- Raises a centrifuge's lid 8 mm when its lock lets go, then keeps the latch from closing until the lid returns.
- Datum: the plunger's top end with the lid shut; sizes in mm along its vertical axis.
- The lid's striker, 6.5 diameter, presses on the top end.
- Two steel guides, 1.5 thick, with 6.6 holes: top faces 2 and 48.5 below the datum.
- Lift spring: 8.2 outside, 0.7 wire, 53.5 free, 0.36 N/mm. It stands on the lower guide and needs 36 to 37 of length when the lid is shut.
- The upper guide must end the 8 mm stroke.
- Latch finger: from 5 to 11.6 above the datum. With the lid open it must be held 3.25 from the axis.
- Runs dry; may meet spilled buffer and ethanol. 4,000 a year.

The plunger slides in steel holes without grease, so I turn it from acetal, which also stands spilled buffer. It is a plain 6.5 mm rod with 0.05 mm of play all round in the guides.

The length is 60 mm. When raised, its lower end still reaches 2 mm through the lower guide, so it can't drop out of line.

One groove, 5 mm at the bottom and 0.75 wide, takes a standard retaining clip. The clip does two jobs: the spring pushes on it, and it meets the upper guide after 8 mm. That fixes its lower face 3.5 + 8 + 0.7 = 12.2 mm below the top and leaves the spring 36.3 mm. The spring then gives 6.1 N when shut and 3.3 N when raised.

Raised by 8 mm, the top end stands 3 mm above the latch finger's lower edge. At full diameter it holds the finger off. Small 0.3 mm chamfers ease both ends into the guides.

CAD program (CadQuery, mm):

```python
"""Lift plunger."""

import cadquery as cq

SHEET_T = 1.5
STRIKER_D = 6.5
TIP = -13.5
GUIDE = -15.5
SPRING_SEAT = -62
PLUNGER_D = STRIKER_D
LIFT = 8

CLIP_T, CLIP_D, CLIP_GROOVE = 0.7, 5, 0.75  # DIN 6799 size 5
CLIP_Z, PLUNGER_L = GUIDE - SHEET_T - LIFT - TIP - CLIP_T, TIP - SPRING_SEAT + LIFT + 3.5

groove = (
    cq.Workplane("XY", origin=(0, 0, CLIP_Z))
    .circle((PLUNGER_D + 1) / 2)
    .circle(CLIP_D / 2)
    .extrude(CLIP_GROOVE)
)

result = (
    cq.Workplane("XY")
    .circle(PLUNGER_D / 2)
    .extrude(-PLUNGER_L)
    .edges("%CIRCLE")
    .chamfer(0.3)
    .cut(groove)
)
```
